This gear sits on the inner end of a toy car's layshaft and is driven by the engine's large crank gear. Distances run inward from the frame's inner face.
- Layshaft: steel, 2.5 mm, plain, ending 5.7 mm in. The gear is driven on by hand and must not slip.
- Crank gear: acetal, 60 teeth, module 0.7, 20° pressure angle, 29.5 mm away. Its teeth lie from 0.6 to 4.3 mm in; beyond them, to 6.8 mm, its body is 32 mm across.
- Step-up 2.5:1, with 7.1 N on a tooth at peak.
- Until the car is closed, nothing else keeps the crank gear from sliding inward. This piece must do so.
- Quantity: 50,000 a year.

The ratio asks for 24 teeth. I mould them in PA6, because acetal on acetal tends to squeak and wear.

The crank gear has to be held, so the piece carries a flange 24 mm across and 1.6 mm thick behind its teeth. The flange overlaps the crank gear's teeth with 0.6 mm of room. It stays clear of the 32 mm body by 29.5 - 12 - 16 = 1.5 mm. Pressing this gear on therefore locks both gears to the frame.

The teeth overlap the crank gear's by 3.3 mm. From the flange side the gear is cored to 11.4 mm across, which leaves about 1.8 mm under the tooth roots and a 1.6 mm web. A 6 mm hub grips the shaft with 0.06 mm of interference, and ends 0.3 mm short of the frame.

On a plain shaft that grip has too little in hand. The tooth load asks for 7.1 x 8.4 = 60 N mm. Once the nylon has relaxed to about 7 MPa, 4.85 mm of dry grip at a friction of 0.2 hold 0.2 x 7 x π x 2.5 x 4.85 x 1.25 = 67 N mm, and a bore only 0.01 mm wider brings that down to 56. I therefore ask the layshaft's designer for a fine straight knurl on the shaft's inner 5 mm, with a pitch of 0.5 mm and 2.55 mm across its crests. It passes the frame's bearing, which is 2.59 mm at its narrowest, and ends 0.7 mm short of it. The gear's bore stays at 2.44 mm, so the crests can bite 0.05 mm deep. Even at 0.03 mm, 16 crests 4.7 mm long carry the 60 / 1.25 = 48 N at the shaft's surface with 48 / (16 x 0.03 x 4.7) = 21 MPa, about half of what moist nylon bears. Until the shaft has this knurl, the gear may slip.

The part in CadQuery (millimetres):

```python
"""Small gear. z = 0 is the flange's inner face, 6.5 mm in from the frame, and z points to the frame; SMALL_X and SIDE_IN place that face and the frame's from the middle of the car."""

from math import acos, cos, degrees, pi, radians, sin, tan
import cadquery as cq


def polar(radius, angle):
    return (radius * cos(radians(angle)), radius * sin(radians(angle)))


DRAFT = 0.6
GRIP_FIT = 0.06
MODULE = 0.7
BACKLASH = 0.08
SMALL_Z = 24
SMALL_X = 39
SMALL_W = 5.5
FLANGE_D = 24
FLANGE_T = 1.6
LAYSHAFT_D = 2.5
SIDE_IN = 45.5


def taper(length, draft=DRAFT):
    return abs(length) * tan(radians(draft))


def boss(d, z0, z1):
    """A round boss, d across at z0, that narrows to z1."""
    profile = [(0, z0), (d / 2, z0), (d / 2 - taper(z1 - z0), z1), (0, z1)]
    return cq.Workplane("XZ").polyline(profile).close().revolve(360, (0, 0, 0), (0, 1, 0))


def teeth(count, z, module=MODULE):
    """The outline of an involute spur gear, 20 degrees, with a tooth on x."""
    pitch = module * count / 2
    base, root, tip = pitch * cos(radians(20)), pitch - 1.25 * module, pitch + module
    involute = lambda r: tan(acos(min(base / r, 1))) - acos(min(base / r, 1))
    half = lambda r: degrees((pi * module / 2 - BACKLASH) / 2 / pitch + involute(pitch) - involute(r))
    foot = max(base, root)
    middle = (foot + tip) / 2
    sketch = cq.Workplane("XY", origin=(0, 0, z))
    for k in range(count):
        mid = 360 * k / count
        start = polar(root, mid - half(root))
        sketch = sketch.lineTo(*start) if k else sketch.moveTo(*start)
        sketch = (
            sketch.lineTo(*polar(foot, mid - half(foot)))
            .threePointArc(polar(middle, mid - half(middle)), polar(tip, mid - half(tip)))
            .lineTo(*polar(tip, mid + half(tip)))
            .threePointArc(polar(middle, mid + half(middle)), polar(foot, mid + half(foot)))
            .lineTo(*polar(root, mid + half(root)))
        )
    return sketch.close()


gear = (
    boss(FLANGE_D, 0, FLANGE_T)
    .union(teeth(SMALL_Z, FLANGE_T).extrude(SMALL_W - FLANGE_T))
    .cut(boss(11.4, 0, SMALL_W - 1.6))
)
for end in (0, SIDE_IN - 0.3 - SMALL_X):
    gear = gear.union(boss(6, SMALL_W - 1, end))

bore = LAYSHAFT_D - GRIP_FIT  # the knurl asked for on the shaft, 2.55 mm across, is to bite into this bore
gear = gear.faces(">Z").workplane(origin=(0, 0, 0)).cskHole(bore, bore + 2 * 0.3, 90)

result = gear
```
